A drone's tilting camera head is built in two halves, and this is the back one. Origin on the tilt axis: x along it, y up, z towards the view.

The front half meets yours at z = 0, with an outline about 24.4 x 23 mm. It has bosses with 1.1 mm pilot holes at (±5.2, 6.3). The head turns 150° on two 5 mm trunnions, between cheeks 26 mm apart, and should stay centred. A plate 14.4 mm above the axis and a wall 16.5 mm behind it limit the swing.

Inside sits a servo, 14 mm along x from -5.4 to 8.6, 6.2 mm high about the axis, reaching back to z -10.6. Its 3 mm output shaft lies on the axis and runs to x 12.6, where it is fixed in the trunnion. Its case must not move, since it turns the head with up to 0.02 N m. The camera's flex and the servo's lead leave at the back below the servo, with plugs up to 7.6 mm wide and 2.7 mm high already on. Yearly need: 100,000.

The swing shapes the outside. The shell tapers towards a back face at z -11.7, whose edges stay within 13 mm of the axis and so pass under the plate with 1.4 mm to spare.

It is an ABS moulding with 1.1 mm walls, open at the front, so everything inside can stand along the mould's draw. Ribs surround the servo with room for glue, 0.2 mm at their tips and, with the draft, about 0.1 mm at their roots, and its back rests against the rear wall.

The trunnion holes are split on the joint, half in each part. The head can then close round the servo, and the mould needs no side cores. Pads beside them reach x ±12.8 and leave 0.2 mm to each cheek.

Two screws enter from behind through deep 2.9 mm wells, which hide their heads and let short screws reach the front. A slot of 8.4 x 3.4 mm passes the plugs. Two tabs at the lower edge line up the halves.

The model, in build123d:

```python
"""Pod rear."""

import math
from functools import cache
from build123d import *

ADD, CUT, KEEP = Mode.ADD, Mode.SUBTRACT, Mode.INTERSECT
SIDES = (-1, 1)  # left, right
WALL = 1.2  # floor under the screw heads
THIN = 1.1  # walls, ribs and tabs
DRAFT = 1.0
PLAY = 0.2
SMALL_CLEAR = 1.6
SMALL_WELL = 2.9
FACE = [(7.3, -11.3, 1.2), (8.6, 0.2, 3), (12, 7.8, 0.8), (9.6, 11.3, 0.8)]
POD_WAIST = [(10.6, -11.4, 3), (12, -4, 3), (12.1, 7.9, 0.8), (9.7, 11.4, 0.8)]
POD_BACK = [(8.5, -5.6, 2), (11, -3, 1), (11, 3.6, 0.8), (9, 5.6, 0.8)]
FACE_Z, WAIST_Z, POD_KNEE_Z, POD_BACK_Z, POD_FRONT_T = 9.5, 5.0, -6.0, -11.7, 1.5
SIDE_LENS_AT = (5.2, 6.3)
SERVO_BODY = (14, 6.2, 13.7)
SERVO_END = 8.6
TRUNNION_D = 5.0
POD_SLOT, POD_SLOT_Y = (8.4, 3.4), -8.3  # the camera's flex, 6 wide, and the servo's lead leave here with their plugs on
THRUST_PAD, POD_TAB_X = 7.6, 6.0
CHEEK_X = (13.0, 17.8)


def both(half):
    """A whole outline from its right half."""
    return [*half, *((-p[0], *p[1:]) for p in reversed(half) if p[0])]


def oblong(x0, x1, y0, y1, radius=0):
    return [(x0, y0, radius), (x1, y0, radius), (x1, y1, radius), (x0, y1, radius)]


def centred(width, length, x=0, y=0, radius=0):
    return oblong(x - width / 2, x + width / 2, y - length / 2, y + length / 2, radius)


def corners(outline):
    return zip([outline[-1], *outline[:-1]], outline, [*outline[1:], outline[0]])


def inset(outline, by):
    """The outline moved in by so much; a third number in a point is its corner radius."""
    hand = math.copysign(1, sum(a[0] * b[1] - b[0] * a[1] for a, b, _ in corners(outline)))
    moved = []
    for a, b, c in corners(outline):
        u, v = Vector(b[0] - a[0], b[1] - a[1]).normalized(), Vector(c[0] - b[0], c[1] - b[1]).normalized()
        step = Vector(-u.Y - v.Y, u.X + v.X) * (hand * by / (1 + u.dot(v)))
        rest = b[2:]
        if len(b) == 3 and b[2]:
            rest = (max(b[2] - by * hand * math.copysign(1, u.cross(v).Z), 0.2),)
        moved.append((b[0] + step.X, b[1] + step.Y, *rest))
    return moved


def sketch(outline, z=0, on=Plane.XY):
    """A face from corner points (x, y, radius)."""
    bends = []
    for a, b, c in corners(outline):
        at = Vector(b[0], b[1], z)
        u, v = (Vector(a[0], a[1], z) - at).normalized(), (Vector(c[0], c[1], z) - at).normalized()
        reach = (b[2] if len(b) > 2 else 0) / math.tan(math.radians(u.get_angle(v) / 2))
        bends.append((at + u * reach, at + v * reach, -u if reach > 1e-6 else None))
    edges = []
    for _, (start, end, way), following in corners(bends):
        edges += [Edge.make_tangent_arc(start, way, end)] if way else []
        edges.append(Edge.make_line(end, following[0]))
    return on * Face(Wire(edges))


def ring(points):
    """A closed line in space through (x, y, z, blend), its corners blended."""
    bends = []
    for a, b, c in corners(points):
        at = Vector(b[:3])
        bends.append((at + (Vector(a[:3]) - at).normalized() * b[3], at, at + (Vector(c[:3]) - at).normalized() * b[3]))
    edges = []
    for _, bend, following in corners(bends):
        edges += [Edge.make_bezier(*bend)] if (bend[0] - bend[2]).length else []
        edges.append(Edge.make_line(bend[2], following[0]))
    return Wire(edges)


def lean(height, draft=DRAFT):
    return abs(height) * math.tan(math.radians(draft))


def pad(outline, z0, z1, draft=DRAFT, mode=ADD, on=Plane.XY):
    """An outline at z0, drawn to z1; it narrows on the way by the draft."""
    return loft([sketch(outline, z0, on), sketch(inset(outline, lean(z1 - z0, draft)), z1, on)], ruled=True, mode=mode)


def turned(profile, x=0, y=0, mode=ADD, on=Plane.XY):
    """A profile (radius, z) revolved about an upright through x, y."""
    place = Plane(on.from_local_coords((x, y, 0)), x_dir=on.x_dir, z_dir=on.z_dir)
    return revolve(place * sketch(profile, on=Plane.XZ), Axis(place.origin, place.z_dir), mode=mode)


def post(x, y, d, z0, z1, draft=DRAFT, mode=ADD, on=Plane.XY):
    """A round post or hole, d across at z0; it narrows towards z1 by the draft."""
    return turned([(0, z0), (d / 2, z0), (d / 2 - lean(z1 - z0, draft), z1), (0, z1)], x, y, mode, on)


@cache
def pod_skin(end, depth=0.0):
    """The pod's front (1) or rear (-1) body, or the body that lies so deep inside it."""
    waist, seam = inset(both(POD_WAIST), depth), inset(both(POD_WAIST), depth - lean(WAIST_Z))
    if end > 0:
        levels = [(seam, -depth), (waist, WAIST_Z - 0.3 * depth), (inset(both(FACE), 1.1 * depth), FACE_Z - (THIN + POD_FRONT_T) * depth / THIN)]
    else:
        levels = [(seam, depth), (inset(waist, 0.3), POD_KNEE_Z + 0.4 * depth), (inset(both(POD_BACK), depth), POD_BACK_Z + depth)]
    with BuildPart() as skin:
        for a, b in zip(levels, levels[1:]):
            add(Solid.make_loft([ring([(x, y, z, r * 0.4) for x, y, r in outline]) for outline, z in (a, b)], ruled=True))
    return skin.part


def trunnion_bores(mode=CUT):
    post(0, 0, TRUNNION_D + PLAY, -CHEEK_X[0] - 1, CHEEK_X[0] + 1, 0, mode, Plane.YZ)


def thrust_pads(end):
    """Halves of the two pads that keep the pod midway between the cheeks."""
    for side in SIDES:
        pad(oblong(side * (POD_WAIST[1][0] - 0.7), side * (CHEEK_X[0] - PLAY), -THRUST_PAD / 2, THRUST_PAD / 2), 0, end * THRUST_PAD / 2)


def pod_wells(mode=CUT):
    for side in SIDES:
        post(side * SIDE_LENS_AT[0], SIDE_LENS_AT[1], SMALL_WELL, -WALL, POD_BACK_Z, -DRAFT, mode)


length, thick, _ = SERVO_BODY
with BuildPart() as fittings:
    for side in SIDES:
        post(side * SIDE_LENS_AT[0], SIDE_LENS_AT[1], SMALL_WELL + 2 * THIN, 0, POD_BACK_Z, -DRAFT)
        for x in (0 if side > 0 else -SIDE_LENS_AT[0], SIDE_LENS_AT[0]):  # ribs over and under the servo
            pad(oblong(x - THIN / 2, x + THIN / 2, side * (thick / 2 + 0.2), side * 13), -1, POD_BACK_Z, -0.7)
        pad(centred(3, 2 * THIN, side * POD_TAB_X, POD_WAIST[0][1] + THIN), 0, POD_BACK_Z, -DRAFT)
    for x0, x1 in ((SERVO_END - length - PLAY - THIN, SERVO_END - length - PLAY), (SERVO_END + PLAY, CHEEK_X[0])):  # and at its ends
        pad(oblong(x0, x1, -1.5, 1.5), -4, POD_BACK_Z, -0.7)
    add(pod_skin(-1, THIN / 2), mode=KEEP)
with BuildPart() as pod:
    add(pod_skin(-1))
    add(pod_skin(-1, THIN), mode=CUT)
    add(fittings.part)
    thrust_pads(-1)
    trunnion_bores()
    pod_wells()
    pad(centred(*POD_SLOT, 0, POD_SLOT_Y, 0.6), POD_BACK_Z, 0, 0, CUT)
    for side in SIDES:
        post(side * SIDE_LENS_AT[0], SIDE_LENS_AT[1], SMALL_CLEAR, -2, 0, 0, CUT)
        pad(centred(3, THIN, side * POD_TAB_X, POD_WAIST[0][1] + 1.5 * THIN), 0, 1.2, 0)  # tabs that line up the front

result = pod.part
```
